Turbopump base: carries everything, holds fore-vacuum against 1 bar, sheds 25 W to air. Limit 2.5 kg; 1,000 yearly. Z from underside, mm. Bolt circles start half-pitch off X, feedthrough's on axis.

- Housing: bore Ø105, joint Z78, eight M5×80 from below on Ø115, O-ring 102×2; jackable. Trim ring below joint: bore Ø127.2, height 11.3.
- Drag stator: Ø96, O-ring at Z86.
- Carrier: Z68, spigot Ø44, four M4 on Ø57; gas duct Ø12 at Y−30.5.
- Motor Ø44, Z36–58; windings Ø39, 7 longer each end.
- Holder: Ø30, face Z19, four M3 on Ø37.5.
- Cover: Ø60, six M4 on Ø74, O-ring 60×2.
- Foreline −Y: M20×1, Z62, seat 62 out. Vent +Y: M10×1, Z56, seat 63 out; M4 orifice.
- Feedthrough −X: Ø30, Z21, seat 60 out, four M3 on Ø23.5. Saddle: same face, 79×42, four M4 at 28×30.
- Thermistor Ø3 at (−11, −22).
- Feet: four M4 on Ø114. Fan: two M4 at (±9, 56).

The mass limit and the 25 W both point to aluminium. The part holds about 0.8 litre, so 6061-T6 weighs 2.2 kg where steel would weigh 6.4 kg.

Nearly every seat shares one axis, so I turn the base from bar and bore motor, holder and carrier seats in one setting. Ports, flat and grooves are milled afterwards.

Four cooling grooves, 4 mm wide and 4 mm deep, cover 256° and leave the feedthrough side plain. They stop 1.25 mm short of the housing screws' clearance holes, which limits their depth.

The main O-ring groove leaves 1.5 mm for a 2 mm cord, a 25% squeeze. It seals radially, so the joint face can close metal to metal.

Two extra holes on the housing's screw circle are threaded M5 at the top. Housing screws turned into them jack the housing off. A slot-shaped well leads the motor's wires down into the wiring room.

The part in build123d (millimetres):

```python
"""Base."""

from math import cos, radians, sin
from build123d import *

PITCH = {2: 0.4, 2.5: 0.45, 3: 0.5, 4: 0.7, 5: 0.8, 6: 0.75, 8: 1, 10: 1, 20: 1}
CLEAR = {3: 3.4, 4: 4.5, 5: 5.5}  # clearance holes
EDGE, OVER = 0.5, 2  # chamfer on turned edges; thread beyond a screw's tip
BASE_Z = 12
JOINT_Z = 90
CARRIER_Z = 80
MOTOR_Z = 48
BODY_R = 65.5
BORE_R, CUP_R, SPIGOT_H = 52.5, 48, 8
FIT = 0.04  # radial play of spigots
BOLT_R = 57.5
BOLTS = 8
BOLT_HEAD = 9.5
BOLT_SINK = 5.5
LIFT_TURN, LIFT_TAP = 56, 15  # two M5 threads in which housing screws jack the housing off
KIT_AT = [(-9, 56), (9, 56)]  # M4, for the bracket of a fan or water block
SEAL_R, SEAL_UP, SEAL_W = 51, 4, 2.8  # groove of the main O-ring
BAND_H = 11.5
BAND_BORE_R = 63.6
GROOVES, GROOVE_UP, GROOVE_PITCH, GROOVE_W, GROOVE_ARC = 4, 15.5, 7.5, 4, 256
GROOVE_DEEP, RUN_OUT_D = 4, 32
FOOT_R = 57
FEET, STUD_L = 4, 10
PORT_UP = 62
STUB_L = 19
PORT_SEAT = 62
PORT_M = 20
PORT_TAP_L = 11
SPOT_D = 28
PORT_SEAL_D = 24.2
FACE_SEAL_DEEP = 1.15
PORT_MOUTH = (20.2, 2)
WAY_D, WAY_DOWN, WAY_DEEP, DUCT_D, DUCT_R = 14, 2, 38, 12, 30.5  # from the top of the inner drag stage to the stub
VENT_UP, VENT_SEAT, VENT_M, VENT_L, VENT_SPOT_D, VENT_SEAL, VENT_D, VENT_R = 56, 63, 10, 8, 15, (12.8, 0.75), 3, 43
JET_M = 4
JET_L = 4
COVER_BOLT_R = 37
COVER_BOLTS = 6
ROOM_R = 30
ROOM_H = 19
COVER_SEAL_DEEP = 1.5
WELL_X, WELL_W, WELL_L, WELL_H = -23, 13, 20, 31
NTC_AT = (-11, -22)
NTC_HOLE = 3.1
NTC_L = 11
FLAT_X = -60
FEED_UP = 21
FEED_BORE = 12
FEED_BOLT_R = 11.75
HOLDER_R = 15
HOLDER_BOLT_R = 18.75
HOLDER_BOLTS = 4
MOTOR_R = 22
WINDING_R = 19.5
WINDING_H = 7
CARRIER_BOLT_R = 28.5
CARRIER_BOLTS = 4
BRACKET_H = 2 * FEED_UP
BRACKET_L = 84
EAR_W = 11
SADDLE_GRID = (28, 30)
M4_TAP = 9
M3_TAP = 7
BASE_H = JOINT_Z - BASE_Z
FLOOR_UP = CARRIER_Z - BASE_Z
MOTOR_UP = MOTOR_Z - BASE_Z
MOTOR_FLOOR_UP = MOTOR_UP - WINDING_H - 3
VENT_WAY, VENT_RISER, DUCT_DEEP = VENT_SEAT - VENT_R + VENT_D, FLOOR_UP - VENT_UP + VENT_D, FLOOR_UP - PORT_UP + WAY_DOWN
BASE_OUT = [(BODY_R - EDGE, 0), (BODY_R, EDGE), (BODY_R, BASE_H - BAND_H), (BAND_BORE_R - FIT, BASE_H - BAND_H), (BAND_BORE_R - FIT, BASE_H),
            (BORE_R - FIT, BASE_H), (BORE_R - FIT, BASE_H + SPIGOT_H - EDGE), (BORE_R - FIT - EDGE, BASE_H + SPIGOT_H)]
BASE_LOWER = [(ROOM_R + SEAL_W, 0), (ROOM_R + SEAL_W, COVER_SEAL_DEEP), (ROOM_R, COVER_SEAL_DEEP), (ROOM_R, ROOM_H), (HOLDER_R, ROOM_H)]
BASE_UPPER = [(HOLDER_R, MOTOR_FLOOR_UP), (WINDING_R + 1, MOTOR_FLOOR_UP), (WINDING_R + 1, MOTOR_UP), (MOTOR_R, MOTOR_UP), (MOTOR_R, FLOOR_UP),
              (CUP_R, FLOOR_UP), (CUP_R, BASE_H + SPIGOT_H)]
MAIN_GROOVE = (SEAL_R, BASE_H + SEAL_UP - SEAL_W / 2, BASE_H + SEAL_UP + SEAL_W / 2)
UP, DOWN, CUT = (Align.CENTER, Align.CENTER, Align.MIN), (Align.CENTER, Align.CENTER, Align.MAX), Mode.SUBTRACT
FLIP, FRONT, BACK = Rot(180, 0, 0), Rot(90, 0, 0), Rot(-90, 0, 0)
LEFT = Plane((0, 0, 0), x_dir=(0, 1, 0), z_dir=(-1, 0, 0)).location
PORT, VENT, FEED = Pos(0, -PORT_SEAT, PORT_UP) * FRONT, Pos(0, VENT_SEAT, VENT_UP) * BACK, Pos(FLAT_X, 0, FEED_UP) * LEFT  # on the base


def circle_of(radius, count):
    """Places on a bolt circle, half a step off the x axis."""
    return [(radius * cos(radians(360 * (k + 0.5) / count)), radius * sin(radians(360 * (k + 0.5) / count))) for k in range(count)]


def corners(wide, high, at=(0, 0)):
    return [(at[0] + u * wide / 2, at[1] + v * high / 2) for u, v in ((-1, -1), (1, -1), (1, 1), (-1, 1))]


def on(face, places):
    return [face * Pos(x, y) for x, y in places]


def turned(outside, inside=None):
    inside = inside or [(0, outside[0][1]), (0, outside[-1][1])]
    with BuildPart() as body:
        with BuildSketch(Plane.XZ):
            Polygon(*outside, *inside[::-1], align=None)
        revolve(axis=Axis.Z)
    return body.part


def tube(r0, r1, z0, z1):
    return turned([(max(r0, r1), z0), (max(r0, r1), z1)], [(min(r0, r1), z0), (min(r0, r1), z1)])


def drilled(d, depth):
    Cylinder(d / 2, depth, align=DOWN, mode=CUT)


def tapped(d, depth):
    drilled(d, depth)
    drilled(d - PITCH[d], depth + 2 * PITCH[d])


with BuildPart() as base:
    add(turned(BASE_OUT, BASE_LOWER + BASE_UPPER))
    add(tube(BORE_R, *MAIN_GROOVE), mode=CUT)
    with BuildSketch(*(Plane.XY.offset(GROOVE_UP + k * GROOVE_PITCH) for k in range(GROOVES))):  # cooling grooves
        with BuildLine(mode=Mode.PRIVATE) as path:
            CenterArc((0, 0), BODY_R - GROOVE_DEEP + RUN_OUT_D / 2, -GROOVE_ARC / 2, GROOVE_ARC)
        SlotArc(path.wire(), RUN_OUT_D)
    extrude(amount=GROOVE_W / 2, both=True, mode=CUT)
    with Locations(PORT):
        Cylinder(SPOT_D / 2, STUB_L, align=UP, mode=CUT)
        drilled(PORT_SEAL_D, FACE_SEAL_DEEP)
        drilled(*PORT_MOUTH)
        tapped(PORT_M, PORT_TAP_L)
        with Locations((0, -WAY_DOWN)):
            drilled(WAY_D, WAY_DEEP)
    with Locations((0, -DUCT_R, FLOOR_UP)):
        drilled(DUCT_D, DUCT_DEEP)
    with Locations(VENT):
        Cylinder(VENT_SPOT_D / 2, VENT_L, align=UP, mode=CUT)
        drilled(*VENT_SEAL)
        tapped(VENT_M, VENT_L + OVER)
        drilled(VENT_D, VENT_WAY)
    with Locations((0, VENT_R, FLOOR_UP)):
        tapped(JET_M, JET_L + OVER)
        drilled(JET_M - PITCH[JET_M], VENT_RISER)
    with Locations(FEED):
        Box(BRACKET_L, BRACKET_H, EAR_W, align=UP, mode=CUT)
        drilled(FEED_BORE, WELL_X - FLAT_X)
        with PolarLocations(FEED_BOLT_R, 4):
            tapped(3, M3_TAP)
        with Locations(corners(*SADDLE_GRID)):
            tapped(4, M4_TAP)
    with BuildSketch():  # well for the motor's leads
        with Locations((WELL_X, 0)):
            SlotOverall(WELL_L, WELL_W, rotation=90)
    extrude(amount=WELL_H, mode=CUT)
    with Locations(Pos(*NTC_AT, ROOM_H) * FLIP):
        drilled(NTC_HOLE, NTC_L)
    with Locations(on(FLIP, circle_of(BOLT_R, BOLTS))):
        CounterBoreHole(CLEAR[5] / 2, BOLT_HEAD / 2, BOLT_SINK, BASE_H)
    with Locations(FLIP), PolarLocations(BOLT_R, 2, -LIFT_TURN):
        CounterBoreHole(CLEAR[5] / 2, BOLT_HEAD / 2, BOLT_SINK, BASE_H - LIFT_TAP)
        drilled(5, BASE_H)
    with Locations(on(Pos(0, 0, ROOM_H) * FLIP, circle_of(HOLDER_BOLT_R, HOLDER_BOLTS))):
        drilled(3, MOTOR_FLOOR_UP - ROOM_H)
    with Locations(on(FLIP, circle_of(COVER_BOLT_R, COVER_BOLTS) + [(x, -y) for x, y in KIT_AT])):
        tapped(4, M4_TAP)
    with Locations(on(Pos(0, 0, FLOOR_UP), circle_of(CARRIER_BOLT_R, CARRIER_BOLTS))):
        tapped(4, M4_TAP)
    with Locations(on(FLIP, circle_of(FOOT_R, FEET))):
        tapped(4, STUD_L + OVER)

result = base.part
```
